The head of a screwdriving machine hangs on this carriage and runs along a horizontal beam. A fixed dust cover lies between carriage and head, so the two can only meet past its edges.

Datum: centre of the four guide blocks on the rail seats; x along the beam, y up, z toward the head.
- Guide blocks: tops at z 13, centres x ±22, y ±35, M3 threads on 15 (x) by 20 mm.
- Cover: y -37 to 37, z 39 to 42.
- Head: flat back at z 46, M4 countersunk holes at x ±8, y ±45.5, and 4 mm pin holes at x 0, y ±45.5.
- Belt anchor: top at z 31, y 10.5 to 18.5, M3 threads at x -9 and 13, y 14.5. Its clamp screws at x -3 and 7, z 21.5, are turned from below.
- An idler fork 18 wide and 24.6 high passes underneath.
- Buffers meet the ends at x ±40; a 3 mm switch pin sits in the -x end at y -25, z 21.

The head weighs 9.5 kg, centred about 75 mm beyond its back. Yearly need: 200.

Two ears solve the cover. They are 13 mm deep in y, start 2 mm beyond the cover's edges and run the full 80 mm length up to z 46. Between them the body stops at z 37, 2 mm behind the cover.

The head's 93 N acts about 108 mm beyond the guide blocks, which makes 10 N m. Over rails 70 mm apart that is some 140 N a rail, or 70 N a block. Each ear has two M4 threads and one pressed 4 mm pin, so the head comes back square after removal.

The outer guide screws must pass through the ears as well. Their heads sink to z 30, and 1.4 mm of wall is left between their counterbores and the M4 threads.

A 38 mm tunnel, open to z 31, clears belt and fork, and two 4.5 mm holes let a key in from below. It is milled from 6061-T6.

The part in CadQuery (millimetres):

```python
"""X carriage."""

from math import radians, tan
import cadquery as cq


def grid(xs, ys):
    return [(x, y) for x in xs for y in ys]


def corners(x, y):
    return grid((-x, x), (-y, y))


def shifted(points, x, y):
    return [(a + x, b + y) for a, b in points]


PITCH = {3: 0.5, 4: 0.7, 5: 0.8, 6: 1, 8: 1}
CLEARANCE = {3: 3.4, 4: 4.5, 5: 5.5, 6: 6.6}
COUNTERBORE = {3: 6.2, 4: 7.5, 5: 9.5, 6: 11}
DRILL_POINT = 118
LEAD_IN = 0.4
DOWEL_IN = 7
DOWEL_PRESS = 0.02
GUIDE_H, GUIDE_HOLES, GUIDE_SPAN = 13, corners(7.5, 10), 22
BELT_T = 1.3
PULLEY_R = 9.2
TARGET_D = 3
TARGET_IN = 5
RAIL_Y = 35
SWITCH_AT = (-25, 21)
CARRIAGE_L, CARRIAGE_W, CARRIAGE_TOP, CARRIAGE_FACE, CARRIAGE_SEAT = 80, 104, 37, 46, 30
TUNNEL_W, TUNNEL_TOP = 38, 31
GUIDES = corners(GUIDE_SPAN, RAIL_Y)
GUIDE_SCREWS = [p for at in GUIDES for p in shifted(GUIDE_HOLES, *at)]
ANCHOR_X = 2
ANCHOR_T = 8
ANCHOR_SEAT = 34
ANCHOR_Y = PULLEY_R + BELT_T
ANCHOR_SCREWS = grid((-11, 11), [ANCHOR_T / 2])
CLAMP_SCREWS = grid((-5, 5), [21.5])
EAR_Y, EAR_W = 45.5, 13
EAR_SCREWS, EAR_DOWELS = corners(8, EAR_Y), grid([0], (-EAR_Y, EAR_Y))


def turned(profile, seats):
    """Revolves a profile of (radius, z), closed along the axis, at each seat."""
    points = [(0, profile[0][1]), *profile]
    tool = cq.Workplane("XZ").polyline(points).close().revolve(360, (0, 0, 0), (0, 1, 0)).val()
    return seats.eachpoint(lambda loc: tool.moved(loc), True)


def drill_end(d, depth):
    return [(d / 2, -depth), (0, -depth - d / 2 / tan(radians(DRILL_POINT / 2)))]


def reamed(seats, d, depth):
    """A fitted hole with a lead-in, drilled on past the reamer."""
    pilot = round(d - 0.2, 1)
    end = [(pilot / 2, -depth), *drill_end(pilot, depth + 1)]
    return turned([(d / 2 + LEAD_IN, 0), (d / 2, -LEAD_IN), (d / 2, -depth), *end], seats)


def tapped(seats, m, depth):
    """A blind thread, drilled three pitches deeper."""
    core = m - PITCH[m]
    end = [(core / 2, -depth), *drill_end(core, depth + 3 * PITCH[m])]
    return turned([(m / 2, 0), (m / 2, -depth), *end], seats)


top = cq.Workplane("XY", origin=(0, 0, CARRIAGE_TOP))
face = cq.Workplane("XY", origin=(0, 0, CARRIAGE_FACE))
front = cq.Workplane("XZ", origin=(0, -CARRIAGE_W / 2, 0))
side = cq.Workplane(cq.Plane(origin=(-CARRIAGE_L / 2, *SWITCH_AT), xDir=(0, 1, 0), normal=(-1, 0, 0)))

# Stands on four guide blocks and bridges the belt
base = cq.Workplane("XY", origin=(0, 0, GUIDE_H))
tunnel = base.rect(CARRIAGE_L, TUNNEL_W).extrude(TUNNEL_TOP - GUIDE_H, combine=False)
ears = (
    top.pushPoints([(0, -EAR_Y), (0, EAR_Y)])
    .rect(CARRIAGE_L, EAR_W)
    .extrude(CARRIAGE_FACE - CARRIAGE_TOP, combine=False)
)
carriage = (
    cq.Workplane("XY", origin=(0, 0, GUIDE_H))
    .rect(CARRIAGE_L, CARRIAGE_W)
    .extrude(CARRIAGE_TOP - GUIDE_H)
    .cut(tunnel)
    .union(ears)
)

carriage = (
    carriage.copyWorkplane(face)
    .pushPoints(GUIDE_SCREWS)
    .cboreHole(CLEARANCE[3], COUNTERBORE[3], CARRIAGE_FACE - CARRIAGE_SEAT)
    .copyWorkplane(top)
    .pushPoints(shifted(ANCHOR_SCREWS, ANCHOR_X, ANCHOR_Y))
    .cboreHole(CLEARANCE[3], COUNTERBORE[3], CARRIAGE_TOP - ANCHOR_SEAT)
    .copyWorkplane(front)
    .pushPoints(shifted(CLAMP_SCREWS, ANCHOR_X, 0))
    .hole(4.5, (CARRIAGE_W - TUNNEL_W) / 2)  # key holes to the belt clamp
)

# For the pin that breaks a home switch's beam
carriage = carriage.cut(reamed(side.pushPoints([(0, 0)]), TARGET_D - DOWEL_PRESS, TARGET_IN))

carriage = carriage.cut(tapped(face.pushPoints(EAR_SCREWS), 4, 11))
carriage = carriage.cut(reamed(face.pushPoints(EAR_DOWELS), 4 - DOWEL_PRESS, DOWEL_IN))

result = carriage
```
